- 2,500 a year, one for each air-operated valve.
- Job: guides the valve's stem and carries the fixed end of its closing spring.
- Datum: the lower face of the aluminium boss that holds it, z = 0, up positive.
- Boss: Ø18 hole. The stem's O-ring rests on the bush's end at z = 7.
- Stem: ground stainless steel, Ø13.92, slides 10 mm. It carries a piston whose rim, at z = 20.5 to 30.5 with the valve shut and 10 mm higher with it open, has only 0.25 mm to its cylinder all round and must not touch.
- Spring: Ø26 outside, Ø18.8 inside; its end seats at z = −2 and pushes up with 291 to 410 N.
- Room: Ø28 round the spring's seat; free inside the spring down to z = −50.
- Greased at assembly only, for 200,000 cycles; 150 °C bake.

Stainless steel would gall on a stainless stem, so the bush is turned from phosphor bronze. The piston's small clearance asks for a long guide. Only 7 mm fits in the boss, but there is free room inside the spring, so an 18 mm nose reaches down into it. With the 2 mm collar that makes 27 mm, nearly twice the stem's diameter.

The nose is Ø18, so it also keeps the spring centred. The Ø26 collar seats the whole end coil and stops the bush at its depth, so the spring pushes it home.

The pressed end is Ø18.06 in a Ø18 hole. I reckon that this closes the bore there by 0.03 mm, which leaves the stem 0.05 of its 0.08 mm.

A groove in the bore, 6 mm wide and 0.3 mm deep, stores grease for the whole service interval. The stem bears on both sides of it, over 9 and 12 mm.

The part in FreeCAD (millimetres):

```python
"""Guide bush. Guides the stem on both sides of a grease groove; its collar seats the spring and its nose pilots it."""

import FreeCAD as App
import Part
from FreeCAD import Vector

EDGE, BREAK = 0.5, 0.3  # chamfers
PRESS = 0.06
PILOT_D = 18
SPRING_D = 26
GUIDE_D, BUSH_D, BUSH_L, COLLAR, NOSE_L, GREASE_GROOVE = 14, 18, 7, 2, 18, (14.6, -8, 6)


def half_section(*corners):
    """Face to revolve about Z, from (diameter, height) corners."""
    points = [Vector(d / 2, 0, z) for d, z in corners]
    return Part.Face(Part.makePolygon(points + points[:1]))


def groove(outside, root, start, width):
    """Corners of the grease groove, from the bottom up."""
    return [(outside, start), (root, start), (root, start + width), (outside, start + width)]


def rims(piece, *corners):
    """The round edges at these (diameter, height) corners."""
    return [e for e in piece.Edges if isinstance(e.Curve, Part.Circle) for d, z in corners
            if abs(e.Curve.Radius - d / 2) + (e.Curve.Center - Vector(0, 0, z)).Length < 0.001]


outside, end = BUSH_D + PRESS, -COLLAR - NOSE_L
section = half_section((GUIDE_D, end), (PILOT_D, end), (PILOT_D, -COLLAR), (SPRING_D, -COLLAR), (SPRING_D, 0),
                       (outside, 0), (outside, BUSH_L), (GUIDE_D, BUSH_L), *reversed(groove(GUIDE_D, *GREASE_GROOVE)))
bush = section.revolve(Vector(0, 0, 0), Vector(0, 0, 1), 360)
bush = bush.makeChamfer(EDGE, rims(bush, (outside, BUSH_L), (PILOT_D, end)))
bush = bush.makeChamfer(BREAK, rims(bush, (GUIDE_D, end)))

result = bush
Part.show(result)
```
